A live brush holder sits beside the spindle of a pipe-turning machine and needs an earthed steel enclosure. Positions are sideways from the spindle's axis, up or down from it, and forward from the front plate.

- The holder fills 102 to 138 mm sideways, 70 below to 51.5 above, and 16 to 40.1 forward. Keep 3 mm of air round it.
- It is fixed forwards, against 2 mm of insulation, by two M4 screws in 6 mm bushes with 7 mm shanks. These lie 128 mm sideways, 58 below and 47 above.
- A flat cover closes the outer side at 142 mm. Its corner screws are M4, at 8.5 and 36 forward, 79.5 below and 60.5 above.
- The part stands on the plate, against a guard tube of 254 mm diameter round the spindle. The holder reaches in through a window in the tube, 12 to 44 forward and from 56 below to 56 above, which the part must cover.
- Rotating parts start 64 mm forward.
- 40 a year.

The enclosure needs only a top, a bottom and a front: plate, guard tube and cover close the rest. I mill it from 47.6 mm square bar, which reaches from the cover to the tube and ends 16 mm short of the rotating parts.

The pocket is 129 mm high, which leaves 3.5 mm of air above the holder and 4 below. It is 42.1 mm deep: the holder's 40.1 and the insulation's 2. The front wall is then 5.5 mm, so a 7 mm bush passes it and still centres the insulation. It has two 6 mm holes.

Top and bottom walls are 11 mm, thick enough for the cover's M4 threads in their outer edges. The inner side is cut to a 127 mm radius and fits the guard tube for welding. Above the box the block slopes up to the tube. It is welded to plate and tube, which suits S235.

The part in FreeCAD (millimetres):

```python
"""Brush box. The origin is on the spindle's axis at the front plate's face; X runs sideways, with the box on the -X side, Y up and Z forward."""

import math
import FreeCAD as App
import Part
from FreeCAD import Vector

T3 = 3.04
PITCH = {4: 0.7, 5: 0.8, 6: 1, 8: 1.25, 10: 1.5, 12: 1.75, 16: 2, 20: 2.5}
CORE = {4: 3.3, 5: 4.2, 6: 5, 8: 6.8, 10: 8.5, 12: 10.2, 20: 17.5}
DEEP = {4: 9, 5: 10, 6: 14, 8: 17, 10: 18}  # blind threads
RUN_OUT = 3  # pitches of plain hole under a blind thread
HOOD_U = 145
NOSE_D = 254
BOX_L, BOX_V, BOX_WALL, BOX_FRONT = 47.625, (-85, 66), 11, 5.5
BOX_U = HOOD_U - T3
BOX_BLEND = (-135, 84, -106)  # its top rises to the guard tube: X where that starts, Y that it reaches, X where it runs out in front
COVER_SCREW_Z = (8.5, 36)
COVER_SCREWS = [(z, v) for z in COVER_SCREW_Z for v in (BOX_V[0] + BOX_WALL / 2, BOX_V[1] - BOX_WALL / 2)]
HOLDER_SCREWS = [(-128, v) for v in (-58, 47)]
HOLDER_BUSH = (6, 7, 9, 2)  # shank and collar, each across and long


def drilled(d, depth, pos, direction, point=140):
    """A blind hole that ends in the drill's point."""
    hole = Part.makeCylinder(d / 2, depth, pos, direction)
    tip = Part.makeCone(d / 2, 0, d / 2 / math.tan(math.radians(point / 2)), pos + direction * depth, direction)
    return hole.fuse(tip)


def tapped(size, pos, direction):
    """A blind thread, with its plain hole below."""
    thread = Part.makeCylinder(size / 2, DEEP[size], pos, direction)
    return thread.fuse(drilled(CORE[size], DEEP[size] + RUN_OUT * PITCH[size], pos, direction))


start, high, end = BOX_BLEND
a = Vector(start, BOX_V[1], 0)
b = Vector(BOX_L - BOX_U, BOX_V[1], 0)
c = Vector(BOX_L - BOX_U, high, 0)
tip = Vector(end, BOX_V[1], BOX_L)
sides = [(a, c, b), (a, b, tip), (b, c, tip), (c, a, tip)]
blend = Part.Solid(Part.Shell([Part.Face(Part.makePolygon([p, q, r, p])) for p, q, r in sides]))

box = Part.makeBox(BOX_L, BOX_V[1] - BOX_V[0], BOX_L, Vector(-BOX_U, BOX_V[0], 0))
box = box.fuse(blend).removeSplitter()
box = box.cut(Part.makeCylinder(NOSE_D / 2, 2 * BOX_L, Vector(0, 0, -BOX_L / 2)))

# open toward the front plate
inside = Part.makeBox(
    HOOD_U,
    BOX_V[1] - BOX_V[0] - 2 * BOX_WALL,
    2 * (BOX_L - BOX_FRONT),
    Vector(-HOOD_U, BOX_V[0] + BOX_WALL, -(BOX_L - BOX_FRONT)),
)
box = box.cut(inside)

for z, v in COVER_SCREWS:
    box = box.cut(tapped(4, Vector(-BOX_U, v, z), Vector(1, 0, 0)))
for u, v in HOLDER_SCREWS:
    box = box.cut(Part.makeCylinder(HOLDER_BUSH[0] / 2, 2 * BOX_L, Vector(u, v, 0)))

result = box.removeSplitter()
Part.show(result)
```
